This is the fixed centre of a drone's rotor motor. It carries the windings and both bearings, and bolts to a pod. Datum: z = 0 on the pod's flat seat, +z toward the propeller.

- Pod: a 15.3 mm hole on the axis; four M3 screws come up on a 25 mm circle at 45° and stand 4 mm proud.
- A wire seal 8.3 mm across stands on the seat, 20.5 mm from the axis.
- Bearings: 5 × 11 × 5 mm, one from z = -2 to 3, one from 17 to 22; a 5 mm shaft runs between them.
- Stator: 15.04 mm bore, glued to this part, core from z = 10 to 20, coils down to 7.8.
- The shaft pulls the lower bearing upward with 38 N; the stator reacts up to 0.88 N·m.
- Rain reaches it.
- Yearly need: 1,200.

Both bearings must share one axis, so this is a turned part: 6061 bar, machined in two chuckings and then drilled in a jig. The seats open toward opposite ends, so each is cut in its own chucking. The second grips the finished tower in soft jaws bored in place, and is clocked on the 9.5 mm bore to within 0.01 mm before the lower seat is cut.

A 15 mm tower carries the stator, which sits on a 17 mm shoulder at z = 10. The glue round its 10 mm core takes the torque: 880 N·mm / (2π × 7.5² × 10 mm³) = 0.25 MPa, little for a retaining adhesive. Each bearing has a 10.99 mm seat for a light press. Between the seats the bore narrows to 9.5 mm. That leaves a ledge above the lower bearing, and the 38 N of lift pushes straight into it rather than relying on the press fit. The tower runs on 2 mm below the seat and centres the motor in the pod's hole.

The flange is 32 mm across, because the wire seal begins 16.35 mm from the axis. At 4.5 mm thick it takes all 4 mm of screw that stands proud, and stays more than 3 mm below the coils. Four 4.5 mm holes between the threads save weight.

The model, in build123d:

```python
"""Motor base."""

from math import cos, radians, sin, tan
from build123d import *

MOTOR_PCD = 25
BEARING_D = 11
BEARING_W = 5
BEARINGS_Z = (-2, 17)
BEARING_PRESS = 0.01
BASE_D, BASE_T, TOWER_D, TOWER_TOP, TOWER_BORE = 32, 4.5, 15, 22, 9.5
BASE_HOLE = 4.5  # they lighten the base between its screws
STATOR_Z = 10
BASE_OUTSIDE = [(TOWER_D / 2 - 0.4, TOWER_TOP), (TOWER_D / 2, TOWER_TOP - 0.4), (TOWER_D / 2, STATOR_Z), (8.5, STATOR_Z), (8.5, BASE_T), (BASE_D / 2 - 0.5, BASE_T), (BASE_D / 2, BASE_T - 0.5)]
BASE_UNDERSIDE = [(TOWER_D / 2 - 0.4, BEARINGS_Z[0]), (TOWER_D / 2, BEARINGS_Z[0] + 0.4), (TOWER_D / 2, 0), (BASE_D / 2, 0)]


def outline(points):
    """A flat face through corners (x, y), or (x, y, radius) where they are rounded."""
    corners = []
    for before, here, after in zip([points[-1], *points], points, [*points[1:], points[0]]):
        p = Vector(*here[:2])
        if len(here) == 2 or not here[2]:
            corners.append([p])
            continue
        a, b = ((Vector(*q[:2]) - p).normalized() for q in (before, after))
        half = radians(a.get_angle(b)) / 2
        corners.append([p + a * (here[2] / tan(half)), p + (a + b).normalized() * (here[2] / sin(half) - here[2]), p + b * (here[2] / tan(half))])
    edges = []
    for corner, following in zip(corners, [*corners[1:], corners[0]]):
        edges += [Edge.make_three_point_arc(*corner)] if len(corner) == 3 else []
        edges += [Edge.make_line(corner[-1], following[0])] if (corner[-1] - following[0]).length > 1e-6 else []
    face = Face(Wire(edges))
    return face if face.normal_at().Z > 0 else -face


def circle_of(radius, count, start=0):
    return [polar(radius, start + 360 * k / count) for k in range(count)]


def polar(radius, angle):
    return radius * cos(radians(angle)), radius * sin(radians(angle))


def turned(points, mode=Mode.ADD):
    """Revolves a section of (radius, z) corners about Z."""
    add(Solid.revolve(Plane.XZ * outline(points), 360, Axis.Z), mode=mode)


def bearing_seat(mouth, way, d=BEARING_D - BEARING_PRESS, depth=BEARING_W):
    """The section of a 685 seat from its mouth inward."""
    return [(d / 2 + 0.3, mouth), (d / 2, mouth + way * 0.3), (d / 2, mouth + way * depth)]


lower, upper = bearing_seat(BEARINGS_Z[0], 1), bearing_seat(TOWER_TOP, -1)
with BuildPart() as base:
    turned([*BASE_OUTSIDE, *BASE_UNDERSIDE[::-1], *lower, (TOWER_BORE / 2, lower[-1][1]), (TOWER_BORE / 2, upper[-1][1]), *upper[::-1]])
    with Locations(circle_of(MOTOR_PCD / 2, 4, 45)):
        Hole(3 / 2)
    with Locations(circle_of(MOTOR_PCD / 2, 4)):
        Hole(BASE_HOLE / 2)

result = base.part
```
